People walk beside this slow heavy cart, and the cover closes a lower corner of its body, at the front right and the rear left. Take the sharp corner of the body, on the floor, as the datum. The end panel stops 115 mm from it (116 at the rear, where it is removable) and the removable side skirt 130 mm from it; both are flush with the outside and start 70 mm above the floor. The frame's channels begin at 678 mm and the deck's underside is at 838. Between those heights the web of the side channel ends 70 to 80 mm from the corner, cut on a slant: it is 3 mm behind the end face at 80 and 9 mm behind it at 70. This joint must be hidden too. The cover never has to come off, and meets rain and knocks. Twenty are made a year.

A corner that people brush past should be round, so one 3 mm sheet of S235 is laser-cut and rolled to an outside radius of 50. One leg is 115 long and meets the fixed end panel in front; at the rear it leaves a 1 mm seam. The other is 129, which leaves a 1 mm seam so that the side skirt can come off.

The sheet runs from 70 to 678 mm, up to the channels. From the end leg a tongue 60 wide goes on to the deck at 838. It covers the band from 55 to 115 mm from the corner, and so the end of the side channel's web. At 3 mm it meets that end only along the edge 80 mm from the corner; from there the slant leaves a gap behind the tongue, which opens to 6 mm. The gap shows from the side and takes in rain, so the tongue alone doesn't hide this joint: the gap must be filled with paintable seam sealer after priming, and painted over.

Cutting tongue and cover in one piece saves a weld on a visible face. The cut edges are broken by 0.4 mm, because hands reach them and paint is thin on a sharp edge.

The part in FreeCAD (millimetres):

```python
"""Right corner cover."""

import math

import FreeCAD as App
import Part
from FreeCAD import Vector

DECK_L, DECK_W, DECK_H = 4000, 2000, 850
DECK_T = 12
END_Y, SIDE_X, UNDER = DECK_L / 2, DECK_W / 2, DECK_H - DECK_T
BEAM_H = 160
BEAM_LOW = UNDER - BEAM_H
SKIN_T = 3
END_HALF = 885  # half the width of end plate, nose flange and tail skirt
EDGE_BREAK = 0.4  # on cut edges that a hand meets, where the piece is too large to tumble
SKIRT_LOW = 70
SEAM_Y = 1870
SEAM = 1
CORNER_R = 50
TONGUE_W = 60


def bend(r):
    """A quarter circle around the axis of the corner's bend."""
    x, y, d = -CORNER_R, CORNER_R, r * math.sqrt(0.5)
    return Part.Arc(
        Vector(x, y - r, SKIRT_LOW),
        Vector(x + d, y - d, SKIRT_LOW),
        Vector(x + r, y, SKIRT_LOW),
    ).toShape()


def line(x0, y0, x1, y1):
    return Part.makeLine(Vector(x0, y0, SKIRT_LOW), Vector(x1, y1, SKIRT_LOW))


def cut_edges(blank, t):
    """The outline on both sides of the sheet, without the bend lines and the edges across its thickness."""
    edges = []
    for edge in blank.Edges:
        c = edge.CenterOfMass
        bend_line = abs(abs(c.x) - CORNER_R) < 0.01 or abs(c.y - CORNER_R) < 0.01
        if edge.Length > t + 0.01 and not bend_line:
            edges.append(edge)
    return edges


def left_corner_cover_blank():
    """Front left and rear right; its origin is the cart's corner on the floor. A tongue runs up to the deck."""
    start, end = END_HALF - SIDE_X, END_Y - SEAM_Y - SEAM
    section = Part.Wire([
        line(start, 0, -CORNER_R, 0),
        bend(CORNER_R),
        line(0, CORNER_R, 0, end),
        line(0, end, -SKIN_T, end),
        line(-SKIN_T, end, -SKIN_T, CORNER_R),
        bend(CORNER_R - SKIN_T),
        line(-CORNER_R, SKIN_T, start, SKIN_T),
        line(start, SKIN_T, start, 0),
    ])
    cover = Part.Face(section).extrude(Vector(0, 0, UNDER - SKIRT_LOW))
    # beside the tongue, the sheet ends at the beam's underside
    side = start + TONGUE_W
    beside = Part.makeBox(1 - side, end + 2, BEAM_H + 1, Vector(side, -1, BEAM_LOW))
    return cover.cut(beside)


def right_corner_cover_blank():
    return left_corner_cover_blank().mirror(Vector(0, 0, 0), Vector(1, 0, 0))


blank = right_corner_cover_blank()

result = blank.makeChamfer(EDGE_BREAK, cut_edges(blank, SKIN_T))
Part.show(result)
```
